- Closes the gear case at the outer end of a robot vacuum's brush, holds one of the brush shaft's two bearings and carries the floating brush unit on a pivot.
- Datum: brush axis; x toward the motor axis, z outward from the motor's mounting face.
- The other case half ends at z = 9, with screw bosses at (-17.2, 0) and (31.6, ±15).
- Bearing: 9 mm outside, 4 mm wide, z = 9.2 to 13.2. Its mate is 8.6 mm further in.
- Gears: 26.7 mm outside at x = 0; 28.7 mm at x = 21.2, on a 2.5 mm pin that ends at z = 13.5, its hub ending at z = 11.8.
- Pivot: 8.3 mm bore at x = 38.2, in a wall from z = 14.5 to 17.1.
- A jam pulls 7.5 N on the brush, up to 76 mm inward of the inner bearing. The pivot carries up to 10 N.
- Hair and fine dust all round.
- Needed: 400,000 a year.

The overhung brush sets the main load: 7.5 N × 76 / 8.6 = 66 N on this bearing. On a seat 9 by 4 mm that is only 2 MPa, so a moulded seat will do. I choose PBT with 30% glass because it is stiff and hardly swells in damp, which would loosen the seat's 0.04 mm press.

The seat is a boss of 12.2 mm, closed at its outer end by 1 mm of wall, so hair cannot reach the bearing. A shallow 7 mm recess keeps that wall off the turning inner ring.

An 8 mm trunnion, moulded in one with the cover, stands in the pivot bore with 0.3 mm of play. It is cored to 4.4 mm to avoid a sink, and a low collar keeps the case off the wall.

The gear pin slides into a 2.55 mm hole, as the other half holds it. Its boss ends 0.15 mm from the gear. Screw heads sink into the ears, clear of the wall outside.

CAD program (OpenSCAD, mm):

```openscad
// Brush cover.

$fn = 180;

DRAFT = 0.6;
FILLET = 0.9;
SMALL_CLEAR = 2.5;
CASE_T = 14;
CASE_SPLIT = 9;
CASE_FLOOR = 1.6;
CASE_WALL = 1.5;
GEAR_PIN = 2.5;
PIN_STOP = 0.5;
FINE = 0.5;
COARSE = 0.8;
SHIFT = 0.3;
PINION_Z = 12;
BRUSH_GEAR_Z = 56;
BRUSH_SMALL_Z = 21;
STUB_GEAR_Z = 32;
BRUSH_MIDDLE = COARSE * (BRUSH_SMALL_Z + STUB_GEAR_Z) / 2;
BRUSH_ARM = BRUSH_MIDDLE + FINE * (PINION_Z + BRUSH_GEAR_Z) / 2;
TRUNNION = 8;
eps = 0.01;

function tip_room(teeth, module_size) = module_size * (teeth / 2 + 1 - SHIFT) + 0.55;

MOTOR_ROOM = 12.7;
LOBES = [
    [0, tip_room(STUB_GEAR_Z, COARSE)],
    [BRUSH_MIDDLE, tip_room(BRUSH_GEAR_Z, FINE)],
    [BRUSH_ARM, MOTOR_ROOM]
];
EARS = [[-17.2, 0], [31.6, -15], [31.6, 15]];
EAR_SEAT = CASE_SPLIT + 2.6;

// A disc extruded from level z0 to z1; it narrows toward z1.
module prism(x, y, d, z0, z1, draft = DRAFT) {
    h = abs(z1 - z0);
    r = d / 2;
    tip = r - h * tan(draft);
    translate([x, y, min(z0, z1)])
        cylinder(h = h, r1 = z1 > z0 ? r : tip, r2 = z1 > z0 ? tip : r);
}

module plate(x, y, d, z0, z1) {
    prism(x, y, d, z0, z1, 0);
}

// A pocket with a fillet round its floor.
module hollow(x, radius, z0, z1, r = FILLET) {
    h = z1 - z0;
    cx = radius - (h - r) * tan(DRAFT) - r / cos(DRAFT);
    steps = 24;
    translate([x, 0, z0])
        rotate_extrude()
            polygon(concat(
                [[0, 0], [radius, 0]],
                [for (i = [0 : steps])
                    let (a = DRAFT + (90 - DRAFT) * i / steps)
                    [cx + r * cos(a), h - r + r * sin(a)]],
                [[0, h]]
            ));
}

module case_shell() {
    difference() {
        union() {
            for (l = LOBES)
                prism(l[0], 0, 2 * (l[1] + CASE_WALL), CASE_SPLIT, CASE_T);
            for (e = EARS)
                prism(e[0], e[1], 6.6, CASE_SPLIT, CASE_T);
        }
        for (l = LOBES)
            hollow(l[0], l[1], CASE_SPLIT - eps, CASE_T - CASE_FLOOR);
    }
}

module ear_holes() {
    for (e = EARS) {
        plate(e[0], e[1], 4.6, EAR_SEAT, CASE_T + eps);
        plate(e[0], e[1], SMALL_CLEAR, CASE_SPLIT - eps, CASE_T + eps);
    }
}

// The hole of a gear's pin, whose shoulder shuts it in.
module pin_hole(x) {
    plate(x, 0, GEAR_PIN + 0.05, CASE_SPLIT, CASE_T - PIN_STOP + 0.05);
    plate(x, 0, 1.4, CASE_SPLIT, CASE_T + eps);
}

module trunnion(x) {
    difference() {
        union() {
            plate(x, 0, 11, CASE_T - eps, CASE_T + 0.3);
            plate(x, 0, TRUNNION, CASE_T - eps, CASE_T + 3.2);
        }
        prism(x, 0, 4.4, CASE_T + 3.2 + eps, CASE_T);
    }
}

module cover() {
    difference() {
        union() {
            case_shell();
            // Boss that reaches to the gear's face
            prism(BRUSH_MIDDLE, 0, 4.6, CASE_T - 1, 11.95);
            prism(0, 0, 12.2, CASE_T - 1, 9.3);
            plate(0, 0, 12.2, CASE_T - eps, CASE_T + 0.4);
            trunnion(BRUSH_ARM);
        }
        ear_holes();
        pin_hole(BRUSH_MIDDLE);
        plate(0, 0, 8.96, 9, 13.2);  // seat of a bearing 684
        plate(0, 0, 7, 13.2 - eps, 13.4);
    }
}

cover();
```
